We need a cover for the right flank of a drone's nose. It should take side knocks before the camera's pivot screw does, and hide the joints behind it.

Measure from the camera pivot: x outward from the centre plane, y aft, z up. The nose plate's outer face is at x 18 where z is −18.4, and leans out 3° going up. Two tie ends come through it at y 17.5, z 4.1 and at y −15.9, z −13.8. They are 3.4 mm spigots that end at x 20.15, each with an M2 screw and a 5 mm washer that should also clamp the cover. The pivot screw's head, 3.8 mm across, reaches x 20.7 and must stay open to a hex key, since pupils reset the camera.

A propeller guard lies below z −8.4: a ring of 49.5 mm radius about x 56, y 27.5. The propeller's blades turn inside it, up to z −9.5. Stay clear of both. Weight matters. 1,000 a year, outdoors.

This is a bumper that should weigh almost nothing, so it is a hollow shell of PA6 with 0.8 mm walls. Nylon dents and springs back where a stiffer plastic would crack. The outer face stands at x 28.2, over 7 mm beyond the pivot screw's head.

The washers clamp it at x 20.2, 0.05 mm beyond the spigots' ends, so they nip the plastic before they seat on metal. The floor there is about 1 mm thick at the upper tie and 2 mm at the lower, with 3.6 mm holes. Open scallops lead to both screws, and a third gives a hex key a straight way to the pivot.

The lower edge runs 0.3 mm above the guard. A narrow leg goes down to the lower tie in front of the ring. Left solid, the leg would be about 4 mm thick just above the tie's scallop, five times the other walls, so it would sink and slow the moulding. The hollow therefore runs down into it from the nose side, between 0.8 mm walls, and stops 1 mm above the scallop, which leaves the full floor under the washer. The thickest spot left is about 2.5 mm, in the corner below and aft of the tie, where a faint sink mark may remain.

The inner edge is cut to the nose plate's 3° lean, so it lies flush. Walls have 3° of draft, those of the scallops 1°, and the mould opens sideways. Three bevels shape the outside; two small round ribs at the front edge are styling.

The model, in OpenSCAD:

```openscad
/* Cheek right. The camera's pivot is at y -74.5, z 34.4. The left cheek is built at +x and then mirrored, so outward is -x. */

$fn = 96;

DRAFT = 1;
SHUT_OFF = 3;  // draft of textured walls, and where steel shuts on steel
M2_HEAD_ROOM = 4.4;
WASHER_ROOM = 5.4;
SPIGOT_HOLE = 3.6;
RING_Z = 16;
RING_H = 10;
RING_TOP = RING_Z + RING_H;
NOSE_X = 18;
NOSE_Z = 16;
NOSE_LEAN = 3;
TIES = [[-57, 38.5], [-90.4, 20.6]];
CHEEK = [[-51, RING_TOP + 0.3, 2], [-51, 42.8, 3], [-68.5, 42.8, 3], [-82, 35, 8], [-93.4, 24.2, 4], [-93.4, 16.5, 2.4], [-85.8, 16.5, 2.4], [-87, RING_TOP + 0.3, 0.6]];
CHEEK_X = 28.2;
CHEEK_T = 0.8;
CHEEK_SEAT = 20.2;
CHEEK_BEVELS = [
    [[CHEEK_X, -60, 30], [CHEEK_X, -60, 40], [22.5, -51, 30]],
    [[CHEEK_X, -70, 31.5], [CHEEK_X, -80, 31.5], [24.6, -70, 18.5]],
    [[CHEEK_X, -60, 38.5], [CHEEK_X, -70, 38.5], [25, -60, 42.8]]
];
CHEEK_RIBS = [[-83.5, 32.7], [-87.2, 29.2]];
CHEEK_RIB_D = 2.4;
PIVOT_Y = -74.5;
PIVOT_Z = 34.4;
INSIDE = [0, -70, 35];
ARC_STEPS = 24;

function unit(v) = v / norm(v);

// The outward normal of an edge of a counterclockwise outline.
function edge_normal(a, b) = unit([b[1] - a[1], a[0] - b[0]]);

// The arc that rounds corner p between a and b, moved inward by inset.
function corner(a, p, b, inset) =
    let (
        n1 = edge_normal(a, p),
        n2 = edge_normal(p, b),
        sweep = atan2(cross(n1, n2), n1 * n2),
        r = sign(sweep) * p[2],
        centre = [p[0], p[1]] - r * (n1 + n2) / (1 + n1 * n2),
        first = atan2(n1[1], n1[0])
    )
    [for (k = [0 : ARC_STEPS])
        let (angle = first + sweep * k / ARC_STEPS)
        centre + (r - inset) * [cos(angle), sin(angle)]];

// A polygon; a third number rounds that corner.
function outline(points, inset = 0) =
    let (n = len(points))
    [for (i = [0 : n - 1])
        each corner(points[(i + n - 1) % n], points[i], points[(i + 1) % n], inset)];

// Lays a profile in y and z, and its height along x.
module yz() {
    rotate([90, 0, 90]) children();
}

// The outline at start, drafted so that it narrows toward end.
module prism(points, start, end, lean = 0, inset = 0) {
    low = outline(points, inset);
    high = outline(points, inset + (end - start) * tan(lean));
    n = len(low);
    yz() polyhedron(
        points = concat(
            [for (p = low) [p[0], p[1], start]],
            [for (p = high) [p[0], p[1], end]]
        ),
        faces = concat(
            [[for (i = [0 : n - 1]) i]],
            [[for (i = [n - 1 : -1 : 0]) n + i]],
            [for (i = [0 : n - 1])
                let (j = (i + 1) % n)
                each [[i, n + i, n + j], [i, n + j, j]]]
        )
    );
}

// A round boss or core pin of diameter d at start.
module pin(at, d, start, end, lean = 0) {
    yz() translate([at[0], at[1], start])
        cylinder(h = end - start, d1 = d, d2 = d - 2 * (end - start) * tan(lean));
}

// All that lies outside the plane through three points, or outside a plane that deep below it.
module beyond_facet(points, depth = 0) {
    n = unit(cross(points[1] - points[0], points[2] - points[0]));
    out = n * (points[0] - INSIDE) > 0 ? n : -n;
    translate(points[0] - depth * out)
        rotate([0, acos(out[2]), atan2(out[1], out[0])])
            translate([-50, -50, 0]) cube(100);
}

// All that lies behind the left nose plate's outer face.
module behind_nose_face() {
    translate([NOSE_X, 0, NOSE_Z]) rotate([0, NOSE_LEAN, 0])
        translate([-30, -120, -20]) cube([30, 100, 60]);
}

// Open seats for the two tie screws, and the way to the camera's pivot screw.
module cheek_scallops(more) {
    seats = [
        [TIES[0], 90, CHEEK_SEAT, WASHER_ROOM],
        [TIES[1], 160, CHEEK_SEAT, WASHER_ROOM],
        [[PIVOT_Y, PIVOT_Z], 123, 17 + more, M2_HEAD_ROOM]
    ];
    for (seat = seats) {
        w = seat[3] + 2 * more;
        yz() translate([seat[0][0], seat[0][1], seat[2] - more]) rotate(seat[1])
            hull() for (along = [0, 6])
                translate([along, 0, 0])
                    cylinder(h = 12, d1 = w, d2 = w + 2 * 12 * tan(DRAFT));
    }
}

// The leg's hollow ends above the lower tie, along its scallop.
module lower_tie_block() {
    top = WASHER_ROOM / 2 + CHEEK_T;
    size = [18, 9 + top];
    h = CHEEK_X - 10;
    grow = 2 * h * tan(DRAFT);
    translate([0, TIES[1][0], TIES[1][1]]) rotate([-20, 0, 0])
        yz() translate([0, (top - 9) / 2, 10])
            linear_extrude(height = h, scale = [1 + grow / size[0], 1 + grow / size[1]])
                square(size, center = true);
}

module cheek_room() {
    difference() {
        prism(CHEEK, 17, CHEEK_X - CHEEK_T, SHUT_OFF, CHEEK_T);
        for (points = CHEEK_BEVELS) beyond_facet(points, CHEEK_T);
        pin(TIES[0], WASHER_ROOM + 2 * CHEEK_T, 16, CHEEK_SEAT, -DRAFT);
        lower_tie_block();
        cheek_scallops(CHEEK_T);
    }
}

module cheek_left() {
    difference() {
        union() {
            prism(CHEEK, 17, CHEEK_X, SHUT_OFF);
            for (at = CHEEK_RIBS) pin(at, CHEEK_RIB_D, 17, CHEEK_X - 1.5, SHUT_OFF);
        }
        for (points = CHEEK_BEVELS) beyond_facet(points);
        cheek_room();
        cheek_scallops(0);
        for (at = TIES) pin(at, SPIGOT_HOLE, 16, 23);
        behind_nose_face();
    }
}

mirror([1, 0, 0]) cheek_left();
```
